Forty times a year we need the deck plate that ties together one end of a driverless outdoor carrier; measured from the vehicle's centre, it lies between walls at x = 1,387 and y = ±687 mm, leaves out a scanner corner beyond x = 1,237 and y = −537, and rests on walls at x = 560 to 570 and, from x = 760 outward, at y = ±343 to ±351. Castors hang under it at (1,050, ±520) on four M12 at 160 × 120, each pushing up with 11.5 kN at worst, while a roller bed stands on it on M10 at (740, ±600), (1,200, ±600) and (1,362, ±200), and chain units on M10 at (382, ±560) and (530, ±560), with feet reaching in to x = 368. A wheel module moves through the space x 615 to 1,342, y ±343, a drive chain passes at x = 633, y = 400 on one end and −400 on the other, needing 50 mm each way along y, and cables and rain must get through.

The castors set the thickness. Each pushes up midway between two walls 336 mm apart, through a mounting plate about 160 mm wide. That gives 5.75 kN × (168 − 40) mm = 736 N m. Over the 340 mm or so of 12 mm plate beside the cable window this is 90 MPa, fair for S235. Twelve millimetres is also one diameter of thread for the castors' M12 screws, which are tapped straight in, as are the M10 ones.

I laser-cut the whole outline and weld it to the walls. The large opening for the wheel module has 25 mm corners. Slots for the drive chain run out to y = 452 on both sides, so one plate serves both ends, turned half round. Two ears reach in to x = 368 to carry the chain units' feet; between them the middle of the vehicle stays open. A window of 200 × 170 mm on each side lets cables through and water out.

The model, in CadQuery:

```python
"""Top plate."""

import cadquery as cq

SKIRT_X, SKIRT_Y = 1400, 700  # half length and half width of the vehicle over its skirts
SKIN = 3  # sheet of skirts and fascias, and its inner bend radius
RECESS = 150  # the scanner's corner is cut back this far each way
FRAME_X, FRAME_Y, WALL = SKIRT_X - SKIN, SKIRT_Y - SKIN, 10
INNER_X, INNER_Y = FRAME_X - WALL, FRAME_Y - WALL
CORNER_X, CORNER_Y = FRAME_X - RECESS, FRAME_Y - RECESS
TOP_T = 12
BULKHEAD_X = 560
BAY_X = (615, 1342)
BAY_Y = 343
TOP_WINDOW = (690, 390, 890, 560)
EAR_X, EAR_Y = 368, 490  # the top plate reaches under the chain units
CASTOR_X = 1050
CASTOR_Y = 520
CASTOR_HOLES = (160, 120)
ROW_X = (633, 651)
BED_SCREWS = [(x, s * 600) for x in (740, 1200) for s in (-1, 1)] + [(1362, s * 200) for s in (-1, 1)]  # between the rollers: the bed lifts off complete
UNIT_X = 456
UNIT_FOOT_Y = 560
UNIT_FOOT_PITCH = 148
LINE_Y = 400
UNIT_SCREWS = [(UNIT_X + u * UNIT_FOOT_PITCH / 2, s * UNIT_FOOT_Y) for u in (-1, 1) for s in (-1, 1)]
CASTOR_SCREWS = [
    (CASTOR_X + u * CASTOR_HOLES[0] / 2, s * CASTOR_Y + v * CASTOR_HOLES[1] / 2)
    for s in (-1, 1)
    for u in (-1, 1)
    for v in (-1, 1)
]


def window(u0, v0, u1, v1, r):
    return (
        cq.Workplane("XY")
        .center((u0 + u1) / 2, (v0 + v1) / 2)
        .rect(abs(u1 - u0), abs(v1 - v0))
        .extrude(TOP_T)
        .edges("|Z")
        .fillet(r)
    )


piece = (
    cq.Workplane("XY")
    .polyline([
        (BULKHEAD_X, -EAR_Y),
        (EAR_X, -EAR_Y),
        (EAR_X, -INNER_Y),
        (CORNER_X - WALL, -INNER_Y),
        (CORNER_X - WALL, WALL - CORNER_Y),
        (INNER_X, WALL - CORNER_Y),
        (INNER_X, INNER_Y),
        (EAR_X, INNER_Y),
        (EAR_X, EAR_Y),
        (BULKHEAD_X, EAR_Y),
    ])
    .close()
    .extrude(TOP_T)
)

piece = piece.cut(window(BAY_X[0], -LINE_Y - 52, ROW_X[0] + 14 + 0, LINE_Y + 52, 6))  # the bed's drive chain
for s in (-1, 1):
    piece = piece.cut(window(TOP_WINDOW[0], s * TOP_WINDOW[1], TOP_WINDOW[2], s * TOP_WINDOW[3], 25))  # drain and cable way
piece = piece.cut(window(BAY_X[0], -BAY_Y, BAY_X[1], BAY_Y, 25))

result = (
    piece.faces(">Z")
    .workplane(origin=(0, 0, TOP_T))
    .pushPoints(CASTOR_SCREWS)
    .hole(12)
    .faces(">Z")
    .workplane(origin=(0, 0, TOP_T))
    .pushPoints(UNIT_SCREWS + BED_SCREWS)
    .hole(10)
)
```
